Design the bearing on which a small pendant frame turns between two sprung arms. Measure from the frame's centre along the pivot axis, x.

- The frame has 1.7 mm holes in line through both sides, and its ornament ends at x = ±9.1. The bearing is soldered in.
- The arms' inner faces must sit at x = ±9.4. Each springs inward by only 0.17 mm, with 5 to 8 N, and this friction holds the frame where the wearer leaves it. The arms may touch nothing but the bearing.
- A 0.8 mm wire is pushed through from one side as the axle, with 0.03 to 0.10 mm of play. It is riveted afterwards and must not buckle.
- Stones lie 1.4 mm either side of the axis.
- The pull across the axis is 25 N, shared by both ends.
- It is worn near skin: no lead, no nickel.
- 20,000 are needed yearly.

The arms' spring is only 0.17 mm, so the distance between their seats has to be one turned length, not the sum of two soldered positions. I use a single tube, 18.8 mm long, right through the frame. It stands 0.3 mm proud of the ornament at each end, and it supports the axle along its whole length during riveting.

Drawn lead-free brass tube, 1.6 mm outside and 0.9 mm inside, needs only sawing, facing and countersinking. The outside leaves 0.05 mm all round for solder and clears the stones by 0.6 mm. The bore gives the wire 0.10 mm of play, the most allowed, so the bore may only run under size and the wire only over. A bore of 0.85 to 0.90 mm and wire of 0.80 to 0.82 mm keep the play between 0.03 and 0.10 mm.

Both mouths have a 0.1 mm chamfer, which leads the wire in. The flat ring left on each end is about 1.06 mm², so 8 N presses it at 7.5 MPa, which is light for a dry joint turned by hand. The length is to be held within 0.05 mm.

CAD program (OpenSCAD, mm):

```openscad
// Bush. The pivot axis, x in the brief, is Z here; the origin is the frame's centre.

$fn = 96;

PLAY = 0.1;  // taken off the diameter of the frame's holes, for solder
BORE = 0.9;
BUSH_D = 1.7;
LEAD_IN = 0.1;  // at both mouths of the bush
ARM_X = 9.4;  // the arms bear here on the bush's ends, and stand clear of the frame's ornament

// One tube right through the frame: its length sets the arms apart, and it guides the pivot wire
module bush() {
    r_out = (BUSH_D - PLAY) / 2;
    r_in = BORE / 2;

    rotate_extrude()
        polygon([
            [r_in + LEAD_IN, -ARM_X],
            [r_out, -ARM_X],
            [r_out, ARM_X],
            [r_in + LEAD_IN, ARM_X],
            [r_in, ARM_X - LEAD_IN],
            [r_in, -ARM_X + LEAD_IN]
        ]);
}

bush();
```
